Blind mating is this housing's job: it holds four contacts and finds a server's header as a fan module is lowered. From its rear face, a holder wall with an 8.2 mm slot lies 1.4 to 3.0 mm forward, and the header's 0.64 mm square pins, 5.84 mm long on a 3.0 mm grid, have their roots at 15.2 mm; the header's mouth is flared, with a keyway on the ground side that admits ribs 3 mm wide overall out to 6 mm from the axis, up to 9.4 mm from the rear face. Each contact is 12 mm long, 2.1 x 2.2 mm in section, with its pin line 1.25 mm above its floor and a locking tongue that springs 0.4 mm out of that floor, 4 mm behind its front. Ground must touch 0.5 mm before 12 V and the signals 0.5 mm later; the housing must float 0.5 mm and fit one way round, with 9 mm free from the axis on the signal side but 7 mm or less elsewhere, in 200,000 modules a year.

Equal pins and equal contacts leave the housing to set the sequence. The walls in front of the four cavities are 0.9 mm for ground, 1.4 mm for 12 V and 1.9 mm for both signals.

A 7.2 mm square body in the 8.2 mm slot floats 0.5 mm each way. Two collars straddle the holder's wall with 0.15 mm of play: the outer one takes the mating push, the inner one the pull. Their tails reach 8.5 mm on the signal side only, where there is room, so the housing can't be fitted turned. Two ribs form the header's key.

Funnels 2.6 mm wide narrow to 1.1 mm holes and catch a pin almost 1 mm off. Windows in the outer walls let the contacts' tongues lock.

PA6 V0 is tough enough for walls that thin to 0.6 mm between cavities. It is moulded with four core pins and two slides.

The part in OpenSCAD (millimetres):

```openscad
// Plug housing.

$fn = 96;

DRAFT = 0.5;
PLUG_W = 7.2;
PLUG_L = 14.6;
NOSE_EDGE = 0.3;
KEY_W = 1;
KEY_PITCH = 2;
KEY_L = 9.4;
COLLAR_W = 12;
COLLAR_TAIL = 8.5;
COLLAR_ZS = [[0, 1.3], [3.05, 4.4]];
PITCH = 3;
WINDOW_W = 1.1;
ENTRY_D = 1.1;
FUNNEL_D = 2.6;  // float and tilt put the nose 0.8 off: the funnels catch 1, and the server's header has the flared mouth
NOSE_TS = [0.9, 1.4, 1.9, 1.9];  // wall before each contact: ground makes first, then 12 V, then tachometer and PWM
CONTACT_W = 2.1;
CONTACT_H = 2.2;
CONTACT_L = 12;
PIN_HEIGHT = 1.25;
CONTACT_PLAY = 0.06;
LANCE_ROOT = 11.5;
LANCE_L = 3.5;
eps = 0.01;

function about(middle, width) = [middle - width / 2, middle + width / 2];

// A box between two limits on each axis.
module slab(x, y, z) {
    translate([x[0], y[0], z[0]])
        cube([x[1] - x[0], y[1] - y[0], z[1] - z[0]]);
}

// A block that narrows upwards by the draft, and by a further inset on each side.
module drafted(size, height, inset = 0) {
    narrowing = 2 * (height * tan(DRAFT) + inset);
    linear_extrude(height, scale = [for (s = size) 1 - narrowing / s])
        square(size, center = true);
}

// The plug's four ways, each with the height of its floor; Y points from the contact's lance to its open side.
module ways() {
    for (i = [0 : 3]) {
        $floor = PLUG_L - NOSE_TS[i];
        rotate([0, 0, i < 2 ? 180 : 0])
            translate([about(0, PITCH)[i % 2], -PITCH / 2 - PIN_HEIGHT, 0])
                children();
    }
}

// The contact's cavity, open to the rear.
module cavity(floor) {
    height = floor + eps;
    play = CONTACT_PLAY + 2 * height * tan(DRAFT);  // at the rear, where the draft is widest
    translate([0, CONTACT_H / 2, -eps])
        drafted([CONTACT_W + play, CONTACT_H + play], height);
}

// The window for the contact's lance.
module window(floor) {
    slab(
        about(0, WINDOW_W),
        [-COLLAR_W, PIN_HEIGHT],
        [floor - CONTACT_L + LANCE_ROOT - LANCE_L - 0.05, floor - 0.2]
    );
}

neck = COLLAR_ZS[1][1];

module plug() {
    hull() {
        slab(about(0, PLUG_W), about(0, PLUG_W), [0, neck]);

        // nose
        translate([0, 0, neck]) {
            drafted([PLUG_W, PLUG_W], PLUG_L - neck - NOSE_EDGE);
            drafted([PLUG_W, PLUG_W], PLUG_L - neck, NOSE_EDGE);
        }
    }

    for (z = COLLAR_ZS)  // collars; their tails have room on the signal side only, so the housing can't be fitted turned
        slab(about(0, COLLAR_W), [-COLLAR_TAIL, COLLAR_W / 2], z);
}

// key of two ribs
module key() {
    size = [KEY_W, COLLAR_W / 2];
    for (x = about(0, KEY_PITCH))
        translate([x, COLLAR_W / 4, neck])
            hull() {
                translate([0, 0, -eps])
                    linear_extrude(eps)
                        square(size, center = true);
                drafted(size, KEY_L - neck);
            }
}

module funnels() {
    depth = max(NOSE_TS) + eps;
    for (x = about(0, PITCH), y = about(0, PITCH))
        translate([x, y, PLUG_L]) {
            translate([0, 0, -depth])
                cylinder(h = depth + eps, d = ENTRY_D);
            translate([0, 0, -FUNNEL_D / 2])
                cylinder(h = FUNNEL_D / 2 + eps, r1 = 0, r2 = FUNNEL_D / 2 + eps);
        }
}

difference() {
    union() {
        plug();
        key();
    }
    ways() {
        cavity($floor);
        window($floor);
    }
    funnels();
}
```
